One hand movement must lock a router spindle in its slit clamp, and vibration must not undo it. This lever does that. It turns on a 6.95 mm steel pin, into which an M4 draw bolt is screwed crosswise. The bolt runs forward from the pin through two lugs.

Datum: the bolt's axis and the rear face of a steel washer on the rear lug. The lever presses forward on that washer and has to draw the bolt back by 0.4 to 0.5 mm. The lugs are 16 mm high, centred on the bolt. Their outer side lies 4.3 mm to the right of the bolt, and the shut lever may rest on it 8 mm ahead of the washer's face.

Shut, the lever lies forward along the lugs, and a finger must get behind its end. Allow 100 N from a hand at the tip. Ten a year, in wood dust.

To stay shut, the lever has to pass a dead point and then meet a stop. Its cam is a 7 mm radius disc, set 1.5 mm off the pin. From fully open to crest it draws the bolt by 0.52 mm. It then goes 10° further, until a round nose rests on the lug's side, and 0.49 mm remain.

The cam rubs on steel under load, so I mill the lever from 7075-T6, which is harder than the common grades. At 14 mm high it stays within the lugs.

A 4.5 mm slot splits the cam, so the M4 bolt can reach the pin through the whole swing of nearly 60°.

The handle is a curved strip 3.5 mm thick. Shut, its end stands about 8 mm outside the lug, room for a fingertip. With 100 N at the tip, 30 mm from the root: 3,000 / 28.6 = 105 MPa, well within the alloy's strength.

The model, in CadQuery:

```python
"""Clamp lever, drawn 3 degrees short of fully open.

The origin is the pin's centre, on the bolt's axis; x points right, y back and z up. As drawn, the washer's rear face
lies at y = -8.04. Shut, the lever is turned 56 degrees clockwise from here, seen from above."""

import math

import cadquery as cq

LUG_X = 45.5
BOLT_X = 41.2
LEVER_H = 14
LEVER_CAM_R = 7
LEVER_THROW = 1.5
LEVER_CREST = 46
LEVER_PIN_D = 7
LEVER_R, LEVER_T, LEVER_SWEEP, LEVER_BLEND = 62, 3.5, 38, 3.2
LEVER_SLOT_D, LEVER_SLOT_W, LEVER_SLOT_AT, LEVER_SLOT_ANGLE = 22, 4.5, 11.5, -55
LEVER_SWING = (-56, 3)  # shut, the cam is 10 degrees past its crest and a finger goes behind the tip
LEVER_NOSE_R, LEVER_NOSE_AT, LEVER_NOSE_BLEND = 3.5, 16.5, 2.1  # the nose stops the lever on the rear lug, so far ahead of the pin


def turn(x, y, angle):
    """The point (x, y) turned about the origin, anticlockwise in degrees."""
    c, s = math.cos(math.radians(angle)), math.sin(math.radians(angle))
    return x * c - y * s, x * s + y * c


LEVER_CAM = turn(LEVER_THROW, 0, LEVER_CREST - 90)
LEVER_ARC = (LEVER_CAM[0], LEVER_CAM[1] - (LEVER_R - LEVER_CAM_R))
LEVER_NOSE = turn(LUG_X - BOLT_X + LEVER_NOSE_R + 0.1, -LEVER_NOSE_AT, -LEVER_SWING[0])


def on_arc(r, angle):
    """A point at radius r about the lever's arc centre, clockwise from +y."""
    x, y = turn(0, r, -angle)
    return LEVER_ARC[0] + x, LEVER_ARC[1] + y


def blade(bottom, top):
    """The cam and its curved handle between two heights."""
    inner_r, cam_at = LEVER_R - LEVER_T, LEVER_R - LEVER_CAM_R
    # where the handle's inner face runs into the cam
    meet = math.degrees(math.acos((inner_r**2 + cam_at**2 - LEVER_CAM_R**2) / (2 * inner_r * cam_at)))
    corner = on_arc(inner_r, meet)
    return (
        cq.Workplane("XY", origin=(0, 0, bottom))
        .moveTo(*on_arc(LEVER_R, 0))
        .threePointArc(on_arc(LEVER_R, LEVER_SWEEP / 2), on_arc(LEVER_R, LEVER_SWEEP))
        .lineTo(*on_arc(inner_r, LEVER_SWEEP))
        .threePointArc(on_arc(inner_r, LEVER_SWEEP / 2), corner)
        .threePointArc((LEVER_CAM[0], LEVER_CAM[1] - LEVER_CAM_R), on_arc(LEVER_R, 0))
        .close()
        .extrude(top - bottom)
        .edges(cq.selectors.NearestToPointSelector((*corner, (bottom + top) / 2)))
        .fillet(LEVER_BLEND)
    )


def is_nose_corner(edge):
    """Whether an upright edge lies where the nose meets the handle's inner face."""
    spot = edge.Center().toTuple()[:2]
    return (
        abs(math.dist(spot, LEVER_ARC) - (LEVER_R - LEVER_T)) < 0.01
        and abs(math.dist(spot, LEVER_NOSE) - LEVER_NOSE_R) < 0.01
    )


nose = (
    cq.Workplane("XY", origin=(0, 0, -LEVER_SLOT_W / 2))
    .moveTo(*LEVER_NOSE)
    .circle(LEVER_NOSE_R)
    .extrude((LEVER_H + LEVER_SLOT_W) / 2)
)
nosed = (
    blade(-LEVER_SLOT_W / 2, LEVER_H / 2)
    .union(nose)
    .edges("|Z")
    .filter(is_nose_corner)
    .fillet(LEVER_NOSE_BLEND)
)

pin_hole = cq.Workplane("XY").circle(LEVER_PIN_D / 2).extrude(LEVER_H / 2, both=True)
slot = (
    cq.Workplane("XY")
    .transformed(rotate=(0, 0, LEVER_SLOT_ANGLE))
    .center(LEVER_SLOT_AT + LEVER_SLOT_D / 2, 0)
    .slot2D(2 * LEVER_SLOT_D, LEVER_SLOT_D)
    .extrude(LEVER_SLOT_W / 2, both=True)
)

lever = blade(-LEVER_H / 2, -LEVER_SLOT_W / 2).union(nosed).cut(pin_hole).cut(slot)

result = lever
```
